- This is the right-hand outline of a die bonder's welded sheet housing, round a removable service panel. x runs from the machine's front, z from the floor, in mm.
- Roof rim: outer radius 750 about x 774, z 984. Rear wall: outer face at x 1195. Front skirt: x 0, z 640 to 765.
- Service panel, flush: radius 707 about the same centre, edges at x 67 and 1179, foot at z 766, with a port for the conveyor at x 468 to 865, up to z 974. It weighs 13 kg (0.82 m² of 2 mm steel). Five M5 screws hold it, in four 6 mm steel lugs welded behind this sheet and in the jamb.
- Loading flap: wraps round the front corner to x 55, z 767 to 976.5.
- A 6 mm steel jamb stands behind the front edge.
- Conveyor tray: stands 2 mm outside the sheet at x 536 to 822, from z 655 up. Its two spacers pass through to the machine's bed, each 40 mm wide, with their middles at x 599 and 759, z 655 to 755.
- Finger guard: a 3 mm steel channel, welded behind this sheet at x 440 to 534, z 680 to 1050. It closes the port in front of the tray and keeps fingers from the cassette lift.
- Docking holes, 8 mm, at (222, 706), (275, 669), (469, 669), (930, 669), (1045, 669), (1065, 706).
- Indoors, wiped clean. 120 a year.

I cut the whole outline from one 2 mm DC01 sheet, about 1,195 x 1,094 mm. One laser program then sets both the arch and the panel's opening, so the seam stays even. The sheet welds to rim, skirt and rear wall and is painted with them.

The opening has a radius of 709 mm, which leaves 2 mm over the panel's arch and a band 41 mm wide. The rear leg is 14 mm wide and gets its stiffness from the rear wall, welded on at a right angle.

The front leg is one weak place. The flap needs the sheet to start at x 57 and the panel's opening begins at 65, so only 8 mm remains. It can't carry the panel by itself and relies on the jamb behind it.

For the conveyor tray's spacers there is a 288 mm gap, 1 mm wider than the tray at each side. It runs down through the lower edge, as only a 15 mm strip would be left under the tray. The six docking holes are cut in the same pass.

The gap leaves the skirt as two free ends, 435 mm long from the jamb's rear edge at x 100 and 370 mm long from the rear wall. In plain 2 mm sheet, a pull of 10 N would bend their tips by 16 and 10 mm, which is too soft for docking. So each end has a 12 x 3 mm steel bar, stitch-welded on edge behind it at z 650, from the jamb to x 530 and from the rear wall to x 870. The bars' ends are also welded to the jamb and to the rear wall, as 10 mm of bare sheet left there would add about 1 mm at the front tip. That brings the bending under 1 mm. The bars stop short of the gap because the housing is lowered over the conveyor deck, which comes within 2 mm of the sheet at x 540 to 833.

The front end also carries the finger guard. Even with the bar, a push of 10 N at z 950 tilts the guard inward by about 7 mm. It needs a second 12 x 3 mm bar on edge at z 950, 264 mm long, from the jamb's rear edge, which is at x 176 there, to the guard. That leaves about 1 mm. This bar crosses the panel's opening and doesn't touch the sheet, so I ask it of the jamb's designer, and the model below has only the skirt's two bars.

The part in build123d (millimetres):

```python
"""Right side frame."""

from math import acos, cos, degrees, radians, sin
from build123d import *

DEPTH = 1195
BASE_TOP = 636
WAIST_Z, SILL_Z = 765, 980
ARCH_X, ARCH_Z, ARCH_R = 774, 984, 750
TRAY_X = (536, 822)  # over the conveyor tray's outer sides
UP = (0, 0, 1)
REAR = (1, 0, 0)
LEFT = (0, 1, 0)
AXES = {"X": REAR, "Y": LEFT, "Z": UP}
ADD = Mode.ADD
CUT = Mode.SUBTRACT
SEAM = 2
SHEET = 2
SKIRT_Z = BASE_TOP + 4
NOSE_X = ARCH_X - ARCH_R
OPENING_R, OPENING_X = (709, 755), DEPTH - 14  # of the side panels' openings; the first radius is this side's, the second the left side's
FLAP_D = 55
SKIRT_HOLES = [(222, 706), (275, 669), (469, 669), (1065, 706), (1045, 669), (930, 669)]  # for docking line equipment
SKIRT_BARS = [(100, 530), (870, DEPTH - SHEET)]  # from the front jamb and from the rear wall, each ending clear of the conveyor deck
BAR_Z, BAR_W, BAR_T = 650, 12, 3


def across(axis, level):
    return {"X": Plane.YZ, "Y": Plane.XZ, "Z": Plane.XY}[axis].offset(-level if axis == "Y" else level)


def block(x, y, z, mode=ADD, r=0, axis="Z"):
    """A box between limits; r rounds the edges that run along axis."""
    spans = [sorted(x), sorted(y), sorted(z)]
    if not r:
        with Locations(tuple((a + b) / 2 for a, b in spans)):
            Box(*(b - a for a, b in spans), mode=mode)
        return
    start, end = spans.pop("XYZ".index(axis))
    with BuildSketch(across(axis, start)) as section:
        with Locations(tuple((a + b) / 2 for a, b in spans)):
            RectangleRounded(*(b - a for a, b in spans), r)
    extrude(section.sketch, end - start, dir=AXES[axis], mode=mode)


def rod(d, span, mode=ADD, axis="Z", at=((0, 0),)):
    """Round bosses or, cut, holes."""
    with BuildSketch(across(axis, min(span))) as section:
        with Locations(*at):
            Circle(d / 2)
    extrude(section.sketch, max(span) - min(span), dir=AXES[axis], mode=mode)


def outline(plane, points):
    """A closed sketch: (u, v) is a corner, (u, v, r) a rounded one, (u, v, -c) a chamfered one, ("arc", u, v) a point on the arc between its neighbours."""
    with BuildSketch(plane) as section:
        with BuildLine():
            for before, point, after in zip(points[-1:] + points[:-1], points, points[1:] + points[:1]):
                if point[0] == "arc":
                    ThreePointArc(before[:2], point[1:], after[:2])
                elif after[0] != "arc":
                    Line(point[:2], after[:2])
        make_face()
        for u, v, r in [point for point in points if len(point) == 3 and point[0] != "arc"]:
            (fillet if r > 0 else chamfer)(section.vertices().sort_by_distance((u, v, 0))[0], abs(r))
    return section.sketch


def prism(axis, points, span, mode=ADD):
    extrude(outline(across(axis, min(span)), points), max(span) - min(span), dir=AXES[axis], mode=mode)


def on_arch(r, angle):
    """(x, z) on a circle about the arch's centre; the angle rises from the front."""
    return ARCH_X - r * cos(radians(angle)), ARCH_Z + r * sin(radians(angle))


def angle_at(r, x):
    return degrees(acos((ARCH_X - x) / r))


def arch(r, start, end, corner=None):
    """The points of an arc of the arch; corner rounds its last one."""
    return [on_arch(r, start), ("arc", *on_arch(r, (start + end) / 2)), (*on_arch(r, end), *([corner] if corner else []))]


def side_frame(r, opening, front):
    """The arch-shaped frame round a side panel; front is its edge from the waist up."""
    prism("Y", [(DEPTH, SKIRT_Z), (0, SKIRT_Z), (0, WAIST_Z), *front, *arch(r, 0, angle_at(r, DEPTH), 12)], (0, SHEET))
    prism("Y", [(OPENING_X, WAIST_Z), (ARCH_X - opening, WAIST_Z), *arch(opening, 0, angle_at(opening, OPENING_X), 22)], (0, SHEET), CUT)
    block((TRAY_X[0] - 1, TRAY_X[1] + 1), (0, SHEET), (SKIRT_Z, WAIST_Z), CUT)
    rod(8, (0, SHEET), CUT, "Y", SKIRT_HOLES)


with BuildPart() as part:
    side_frame(ARCH_R, OPENING_R[0], [(FLAP_D + SEAM, WAIST_Z), (FLAP_D + SEAM, SILL_Z - 1.5, 6), (NOSE_X, SILL_Z - 1.5)])
    for x in SKIRT_BARS:  # welded on edge, they stiffen the skirt's free ends
        block(x, (SHEET, SHEET + BAR_W), (BAR_Z - BAR_T / 2, BAR_Z + BAR_T / 2))

result = part.part
```
